A welding gun and its weaving drive hang from a flat arm that swivels about a vertical axis and is locked by a hand lever. This bracket carries the arm on the height saddle. Datum: the swivel axis, in the face on which the arm lies.

- The arm, 10 mm thick, bears on a ring from 17 to 26 mm in diameter.
- The lever's M8 stud comes down through the arm and reaches 9 mm below the datum face.
- A hardened 5 mm stop pin, 20 mm long, stands 9 mm to one side of the axis and must project 13 mm.
- The saddle has a level groove, 10 mm high, 1.5 mm deep and 38 mm wide. Its floor is 19.2 mm from the axis and its middle 5 mm below the datum face. Two M5 screws come through it, 8 mm each side of the centre, and project 10 mm.
- Load: 42 N, up to 240 mm from the axis, so 10 N m.

Make 300 a year, for use near spatter.

Ten newton metres on a short bracket is modest, so a plain milled block of 6061-T6 is enough. It is 10 mm thick to fit the saddle's groove, which then keeps it level and takes the twist off the screws.

The outer end is a half round of 16 mm radius, so the arm's whole bearing ring is supported. An M8 thread goes right through at the axis; the stud uses 9 mm of it, more than one diameter. Beside it a blind reamed hole holds the stop pin 7 mm deep with a press fit, and leaves 13 mm standing.

The weakest section runs through both holes: 19 mm of width is left, and 10,000 N mm / 317 mm³ gives 32 MPa. The two M5 threads in the end are 11.5 mm deep at mid-thickness, and their drilled ends stop short of the pin's hole. They are drilled in a jig.

CAD program (build123d, mm):

```python
"""Ear. Its origin is on the swivel's axis, in its top face."""

import math
from build123d import *

X = Vector(1, 0, 0)
Z = Vector(0, 0, 1)
SIDES = (-1, 1)
PITCH = {3: 0.5, 4: 0.7, 5: 0.8, 6: 1.0, 8: 1.25, 10: 1.5}
TAP_DRILL = {3: 2.5, 4: 3.3, 5: 4.2, 6: 5.0, 8: 6.8, 10: 8.5}
LEAD_IN = 0.4
DRILL_POINT = 140
PIN_PRESS = 0.02
SADDLE_FACE = -30.3
EAR_T, EAR_R, GROOVE, EAR_SCREW_Y, PIVOT_X = 10, 16, 1.5, 8, -48
SWIVEL_PIN_R = 9
SWIVEL_PIN_D = 5
SWIVEL_PIN_SEAT = 7


def on(point, axis, x=None):
    """A place at point whose z runs along axis."""
    return Plane(point, x_dir=x, z_dir=axis).location


def hole(spots, out, *wall):
    """Cuts holes whose wall runs through (diameter, depth) points."""
    points = [(0, 0, 0)] + [(d / 2, 0, -depth) for d, depth in wall] + ([(0, 0, -wall[-1][1])] if wall[-1][0] else [])
    tool = Solid.revolve(Face(Wire.make_polygon(points)), 360, Axis.Z)
    add([on(spot, out) * tool for spot in spots], mode=Mode.SUBTRACT)


def point_of(d):
    return d / 2 / math.tan(math.radians(DRILL_POINT / 2))


def drilled(spots, out, d, depth, blind=False):
    hole(spots, out, (d, 0), (d, depth), *([(0, depth + point_of(d))] if blind else []))


def tapped(spots, out, d, depth):
    """A blind thread, drilled two pitches deeper."""
    core, end = TAP_DRILL[d], depth + 2 * PITCH[d]
    hole(spots, out, (d, 0), (d, depth), (core, depth), (core, end), (0, end + point_of(core)))


def threaded(spots, out, d, depth):
    """A thread right through."""
    drilled(spots, out, d, depth)


def seat(spots, out, d, depth, *beyond):
    """A reamed or bored seat with its lead-in."""
    hole(spots, out, (d + 2 * LEAD_IN, 0), (d, LEAD_IN), (d, depth), *beyond)


def dowelled(spots, out, d, depth):
    """A blind reamed hole."""
    core = round(d - 0.2, 1)
    seat(spots, out, d, depth, (core, depth), (core, depth + 0.6), (0, depth + 0.6 + point_of(core)))


EAR_L = SADDLE_FACE + GROOVE - PIVOT_X

with BuildPart() as p:
    with BuildSketch():
        Circle(EAR_R)
        Rectangle(EAR_L, 2 * EAR_R, align=(Align.MIN, Align.CENTER))
    extrude(amount=-EAR_T)
    threaded([(0, 0, 0)], Z, 8, EAR_T)
    dowelled([(0, SWIVEL_PIN_R, 0)], Z, SWIVEL_PIN_D - PIN_PRESS, SWIVEL_PIN_SEAT)
    tapped([(EAR_L, s * EAR_SCREW_Y, -EAR_T / 2) for s in SIDES], X, 5, 11.5)

result = p.part
```
